Job: turn the rotor spindle of a toy quadcopter, driven by a nine-tooth nylon pinion at a sixth of its speed. Datum: the gear's underside, on the spindle's axis, z up.

The underside rests on the spindle's head. From there up to z 2.4 the spindle has a knurl of 2.05 mm; above it is 1.97. The pinion has module 0.3, 20°, profile shift +0.4 and a tip radius of 1.68 mm; its axis is 9.5 mm away and its teeth reach from z -0.4 to 2.5. A bronze bush, 4 mm outside, has its lower face at z 3.0. The propeller's thrust of 0.44 N lifts the gear against it, and the end play there should be 0.4 mm. The motor's holder comes down to z 2.9 around the pinion's axis, and must never be touched.

Full power is 5.5 mN m at 5,300 rpm. The gear slides up into mesh at assembly. Stock is kept in damp stores. We need 800,000 a year.

Six times nine is 54 teeth. A profile shift of -0.25 fits them to the pinion at 9.5 mm centres, and gives an outside diameter of 16.6 mm.

The teeth carry 5.5 / 8.1 = 0.68 N. A 2 mm face in moulded nylon (PA6) is ample for that, and runs quietly with only a drop of oil. The teeth are thinned by 0.025 mm for backlash. In damp stores PA6 can swell by some 1.5%, which is 0.12 mm at the pitch radius and more than the backlash can take up. But the pinion is PA6 too, and so is the motor's holder, which also carries the bush and so sets the centres. They grow in step with the gear, and the mesh stays free.

The hub stands at 2.6 mm, above the rim's 2 mm. So the hub meets the bush after 0.4 mm of lift, while the rim still passes the motor's holder by 2.9 - 2.4 = 0.5 mm.

The bore of 1.98 mm is pressed over the 2.05 mm knurl, which bites in and carries the torque without glue. A lead-in starts it straight. The same damp opens the bore by 0.03 mm, which leaves 0.04 mm of the 0.07 mm press.

Inside the rim the web is only 1 mm thick, with six 2.6 mm holes, to save weight. The upper ends of the teeth are chamfered, as they enter the mesh first.

The model, in CadQuery:

```python
"""Main gear."""

import math
import cadquery as cq

MODULE = 0.3
GEAR_TEETH = 54
BACKLASH = 0.025
GEAR_TIP = 8.32
GEAR_H = 2
GEAR_HUB = 2.6
KNURL_D = 2.05
LEAD_IN = 0.3


def steps(a, b, count):
    return [a + (b - a) * k / count for k in range(count + 1)]


def polar(r, angle):
    return r * math.cos(math.radians(angle)), r * math.sin(math.radians(angle))


def mouth(x, y, z, inward, d):
    """The lead-in of a hole that starts at z and runs up (1) or down (-1)."""
    high = LEAD_IN + 0.01
    return cq.Workplane(obj=cq.Solid.makeCone(
        d / 2 + high * math.tan(math.radians(40)), d / 2, high,
        cq.Vector(x, y, z - inward * 0.01), cq.Vector(0, 0, inward),
    ))


def teeth(count, shift, tip):
    """The outline of an involute gear of 20 degrees, with a tooth on +x."""
    pitch, pressure = MODULE * count / 2, math.radians(20)
    base, root = pitch * math.cos(pressure), pitch - MODULE * (1.25 - shift)
    involute = lambda a: math.tan(a) - a
    thick = MODULE * (math.pi / 2 + 2 * shift * math.tan(pressure)) - BACKLASH
    half = lambda r: math.degrees(thick / (2 * pitch) + involute(pressure) - involute(math.acos(min(base / r, 1))))
    outline = cq.Workplane("XY").moveTo(*polar(root, -half(root)))
    for a in steps(0, 360, count)[:-1]:
        rise = [polar(r, a - half(r)) for r in steps(root, tip, 2)]
        fall = [polar(r, a + half(r)) for r in steps(tip, root, 2)]
        outline = (
            outline.threePointArc(rise[1], rise[2])
            .lineTo(*fall[0])
            .threePointArc(fall[1], fall[2])
            .lineTo(*polar(root, a + 360 / count - half(root)))
        )
    return outline.close()


def make_main_gear():
    gear = teeth(GEAR_TEETH, -0.25, GEAR_TIP).extrude(GEAR_H)

    # the teeth's ends are chamfered, to slide into mesh
    ends = (
        cq.Workplane("XZ")
        .polyline([
            (GEAR_TIP - LEAD_IN, GEAR_H),
            (GEAR_TIP + 0.1, GEAR_H - LEAD_IN - 0.1),
            (GEAR_TIP + 0.1, GEAR_H),
        ])
        .close()
        .revolve(360, (0, 0), (0, 1))
    )
    pocket = cq.Workplane(obj=cq.Solid.makeCone(
        6.7 - GEAR_H / 2 * math.tan(math.radians(3)), 6.7, GEAR_H / 2,
        cq.Vector(0, 0, GEAR_H / 2), cq.Vector(0, 0, 1),
    ))
    hub = cq.Workplane("XY").circle(1.9).extrude(GEAR_HUB)
    holes = cq.Workplane("XY").polarArray(4.3, 0, 360, 6).circle(1.3).extrude(GEAR_H)
    bore = cq.Workplane("XY").circle((KNURL_D - 0.07) / 2).extrude(GEAR_HUB)

    return (
        gear.cut(ends)
        .cut(pocket)
        .union(hub)
        .cut(holes)
        .cut(bore)
        .cut(mouth(0, 0, 0, 1, KNURL_D - 0.07))
    )


result = make_main_gear()
```
